A robot's folding antenna boom swings by hand on a fixed M10 × 80 bolt, threaded up to its head (ISO 4017), and this part is the bearing surface between the two. It goes into a 16 mm hole through the boom's solid aluminium foot, which is 40 mm wide; sheet cheeks with 16.5 mm holes make the boom 44 mm wide over all. Outside those lie friction washers, 40 mm across with 11 mm holes, which spring washers on the bolt press with about 10 kN, and that force must go through the washers alone. Jolts on the road put about 2 kN across the pivot. It sees rain and mud and gets no grease. 100 a year.

The bolt would wear an oval hole in bare aluminium, so the foot gets a steel bore. Without grease and in the rain it must not rust solid to the bolt, hence stainless 304, turned from bar.

The outside is 16.03 mm, a press fit in the 16 mm hole, so the movement takes place on the bolt. The bore is 10.2 mm.

The length matters most. At 43.6 mm it ends 0.2 mm inside each face of the 44 mm boom. If it stood proud, the friction washers would be clamped on its ends instead of the boom's sides, at a mean radius of 6.6 mm instead of 15 mm, and would hold less than half as well. On a plain shank the 2 kN jolt would give 2,000 / (10 × 43.6) = 4.6 MPa, which is light. But this bolt touches the bore only with its thread's crests, about an eighth of the length, which makes 8 × 4.6 = 37 MPa. Stainless 304 yields at about 200 MPa and bears that, yet the thread would file the bore each time the boom swings. Before the boom is built, the bolt must be changed to an ISO 4014 M10 × 80, whose plain shank covers at least 39 mm of the bush: 2,000 / (10 × 39) = 5.1 MPa. Chamfers of 0.5 mm guide it into the hole.

The model, in build123d:

```python
"""Boom bush."""

from build123d import *

BOOM_W = 44
PIVOT_HOLE = 10.2
BUSH_D = 16


def outline(points, plane=Plane.XY, radius=0):
    with BuildSketch(plane) as sketch:
        area = sum(a[0] * b[1] - a[1] * b[0] for a, b in zip(points, [*points[1:], points[0]]))
        Polygon(*(points if area > 0 else points[::-1]), align=None)
        if radius:
            fillet(sketch.vertices(), radius)
    return sketch.sketch


def half_section(*points):
    """The half section of a turned piece from (radius, z) corners; a third number chamfers that corner."""
    path = []
    for before, (r, z, *size), after in zip([points[-1], *points], points, [*points[1:], points[0]]):
        here = Vector(r, z)
        path += [tuple(here + (Vector(other[:2]) - here).normalized() * size[0])[:2] for other in (before, after)] if size else [(r, z)]
    return outline(path, Plane.XZ)


bore = PIVOT_HOLE
outside = BUSH_D + 0.03
length = BOOM_W - 0.4

with BuildPart() as part:
    revolve(half_section((bore / 2, 0, 0.5), (outside / 2, 0, 0.5), (outside / 2, length, 0.5), (bore / 2, length, 0.5)), Axis.Z)

result = part.part
```
